The hand lever of a flange clamp hooks a jaw, draws it down and locks past centre. Origin: its rivet's axis, shut; x toward the hand end, y away from the pipe.

- Rivet 4.5 mm, between link cheeks 16.3 mm apart. The link pulls toward (0.9, -33.1), 200 to 360 N while closing, 480 N at worst.
- The jaw offers a hollow, 2.8 mm radius at (-1.6, -13.1); a lip, 1.3 mm radius at (-5.7, -13.8); and a ledge at y = -7 from x = 4.
- The hook must catch the lip with the jaw 10° open.
- The jaw's ring has 26 mm radius about (31.4, -18.0); fingers need room above it.
- Closing: 60 N at most. Strength: 100 N at the hand end.
- A 1.2 mm lock pin passes the link's 2.6 mm holes at (1.5, 11.7) and must limit lift to 4° against the link.
- Opened 178°, it stops on the rear cheek's outer edge, 8.4 mm from the rivet.
- Dry, up to 130 °C; 10,000 a year.

Hook, heel and curved handle go into one A380 die casting, 16 mm wide.

The nose has a 2.5 mm radius and sits 13.5 mm from the rivet, about 8.5° past the link's line of pull. The heel then rests on the ledge. Above the nose a throat catches the lip; a slide forms both straight across.

While closing, the moment peaks at about 1,240 N·mm. The tip is 57.5 mm out, about 62 mm from the nose, so the hand gives 20 N plus friction. The underside clears the ring by at least 2.5 mm, and by about 10 mm at the tip. With 100 N there, the thin part of the arm sees 1,750 N·mm / 59 mm³ = 30 MPa.

The 2.0 mm lock hole is set 2 to 3° ahead of the link's, so the pinned lever lifts only about 3° against the link. Pockets leave 4 mm webs in the heavy end. A rib 2 mm high on the rear face meets the cheek's edge at 178°.

CAD program (CadQuery, mm):

```python
"""Lever."""

from math import atan2, cos, degrees, radians, sin, tan
import cadquery as cq

DRAFT, RECESS_DRAFT, CORE_DRAFT = 2, 20, 4.5
EDGE_R = 0.7
INSIDE_R = 0.8
CORE_WEB = 4
STOP_H = 2
LINK_W = 19.3
LINK_LEAN = 3
PIVOT = cq.Vector(1.2, 31)
LOCK = cq.Vector(3.5, 42.6)
LEVER_L, LEVER_W, TIP_R, PANEL_DEPTH = 57.5, 16, 5.5, 0.8
CRANK, CRANK_LEAN = 13.5, 7  # shut on flanges it lies about 8.5 degrees past the link's line
NOSE_R, NOSE_BACK = 2.5, 70  # the nose is a hook, whose back rises at this angle
THROAT_L, THROAT_R, THROAT_PULL, SLIDE_DRAFT = 3, 2, 225, 5  # its throat catches the jaw's lip and draws a new seal down
THROAT_CAM = [((-6.3, -5.3), 7), ((-8.5, 5), 0)]  # leads the lip into the throat
HEEL, HEEL_R = cq.Vector(4.8, -7), 1  # the heel stops on the jaw's ledge
BACKSTOP_AT, BACKSTOP_L, BACKSTOP_W = 12, 7.5, 3.4  # a rib behind its back stops it on the link, before it can pry on the jaw
LEVER_LOCK_D, LOCK_LEAD = 2, 3  # it leads the link's hole by this angle, so the pinned lever stays past dead centre
LEVER_BACK = [((-7.2, 6), 5), ((-3.5, 12.5), 3), ((-1.4, 14.6), 2.5), ((29.4, 21.3), 40), ((50.6, 10.1), 12), ((LEVER_L, 9.5), 1.3)]
LEVER_BELLY = [((LEVER_L, 7.2), 1.3), ((50, 5.7), 12), ((21.7, 19.5), 27), ((7.3, -2.6), 1.5), ((HEEL.x + HEEL_R, -3.2), INSIDE_R)]
LEVER_PANEL = [((5.4, 14.3), 1.2), ((6.8, 0.8), 1.8, 30.5), ((27.6, 13.3), 2), ((27.4, 17.6), 2, -70)]
HEAD_CORE = [((-5.6, 4), 1.6), ((4.6, 4), 1.6), ((4, 8.8), 1.6), ((-2.8, 8.8), 1.6)]
REAR_CORE = [((6.4, 11.5), 2), ((7.4, 2.8), 2, 31), ((22, 12.9), 1.7), ((21.5, 16.5), 1.7, -70)]
SHANK_HOLE = 4.6


def polar(radius, angle):
    return cq.Vector(radius * cos(radians(angle)), radius * sin(radians(angle)))


NOSE = polar(CRANK, -90 - CRANK_LEAN)
NOSE_CHIN, NOSE_BROW = (NOSE + polar(NOSE_R, THROAT_PULL + side * (90 - SLIDE_DRAFT)) for side in (1, -1))
lock_arm = LOCK - PIVOT
LEVER_LOCK = polar(lock_arm.Length, degrees(atan2(lock_arm.y, lock_arm.x)) + LINK_LEAN + LOCK_LEAD)


def outline(*corners):
    """A sketch from corners: (point, corner radius), and third the radius of an arc to the next corner, + clockwise."""
    corners = [(cq.Vector(point).toTuple()[:2], *rest) for point, *rest in corners]
    path = cq.Workplane("XY").moveTo(*corners[0][0])
    for (_, _, *arc), (there, *_) in zip(corners, corners[1:] + corners[:1]):
        path = path.radiusArc(there, *arc) if arc else path.lineTo(*there)
    sketch = cq.Sketch().face(path.wire().val())
    for point, radius, *_ in corners:
        if radius:
            sketch = sketch.vertices(cq.selectors.NearestToPointSelector((*point, 0))).fillet(radius).reset()
    return sketch


def cast_half(profile, height):
    """One side of a casting: drafted from the parting plane, with its outer edge rounded."""
    return profile.extrude(height, taper=DRAFT).faces(">Z").edges().fillet(EDGE_R)


def pocket(sketch, level, depth, taper=CORE_DRAFT, radius=INSIDE_R):
    """A drafted pocket that goes up into a casting from z = -level."""
    room = cq.Workplane("XY", origin=(0, 0, -level)).placeSketch(sketch).extrude(depth, taper=taper)
    return room.faces(">Z").edges().fillet(radius) if radius else room


def both_sides(room):
    return room.mirror("XY", union=True)


def recesses(sketch, level, depth):
    return both_sides(pocket(sketch, level, depth, RECESS_DRAFT, 0))


def cores(sketch, width):
    """Pockets that leave only a web in a heavy place."""
    return both_sides(pocket(sketch, width / 2, (width - CORE_WEB) / 2))


def side_core(pull, *corners, length=70):
    """What a slide of the die clears along this angle. Free of draft and flash, these faces bear over the whole width."""
    way = polar(length, pull)
    ends = [(cq.Vector(corner[0]) + way, 0) for corner in (corners[-1], corners[0])]
    return cq.Workplane("XY").placeSketch(outline(*corners, *ends)).extrude(LINK_W / 2, both=True)


def rear_core():
    """The pocket in the lever's rear panel, which reaches past the parting plane."""
    floor = LEVER_W / 2 - PANEL_DEPTH
    return pocket(outline(*REAR_CORE), floor, 2 * floor - CORE_WEB)


def throat():
    """The room round the lever's nose and in the throat above it."""
    corner = NOSE_BROW - polar(THROAT_L, THROAT_PULL + SLIDE_DRAFT)
    return side_core(THROAT_PULL, (NOSE_CHIN + polar(NOSE_R, THROAT_PULL + 90), 0), (NOSE_CHIN, 0, NOSE_R), (NOSE_BROW, 0),
                     (corner, THROAT_R), *THROAT_CAM)


root, low = (NOSE_CHIN + polar((y - NOSE_CHIN.y) / sin(radians(NOSE_BACK)), NOSE_BACK) for y in (HEEL.y, NOSE.y - 2 * NOSE_R))
nose = [(HEEL + cq.Vector(HEEL_R, 0), HEEL_R), (root, INSIDE_R), (low, 1.5), ((NOSE.x - 2 * NOSE_R, low.y), 1.5)]
tip = (LEVER_L - LEVER_W / 2 * tan(radians(CORE_DRAFT)), LEVER_W / 2 + 0.1)
head, crown = (cq.Vector(corner) for corner, _ in LEVER_BACK[2:4])
back = cq.Plane(origin=head, xDir=crown - head, normal=(0, 0, 1))
backstop = cq.Workplane(back).center(BACKSTOP_AT, -BACKSTOP_W / 2).slot2D(BACKSTOP_L, BACKSTOP_W)

# rounds the finger tip
finger_tip = (
    cq.Workplane("XZ")
    .placeSketch(outline(((-LEVER_L, 0), 0), ((LEVER_L + 0.1, 0), 0), (tip, TIP_R), ((-LEVER_L, LEVER_W), 0)))
    .extrude(LEVER_L, both=True)
)

lever = cq.Workplane("XY").placeSketch(outline(*LEVER_BACK, *LEVER_BELLY, *nose))
part = (
    cast_half(lever, LEVER_W / 2)
    .intersect(finger_tip)
    .mirror("XY", union=True)
    .cut(throat())
    .cut(recesses(outline(*LEVER_PANEL), LEVER_W / 2, PANEL_DEPTH))
    .cut(cores(outline(*HEAD_CORE), LEVER_W))
    .cut(rear_core())
    .union(cast_half(backstop, LEVER_W / 2 + STOP_H).mirror("XY"))
)

result = (
    part.copyWorkplane(cq.Workplane("XY", origin=(0, 0, LEVER_W / 2)))
    .pushPoints([(0, 0)])
    .hole(SHANK_HOLE)
    .pushPoints([(LEVER_LOCK.x, LEVER_LOCK.y)])
    .hole(LEVER_LOCK_D)
)
```
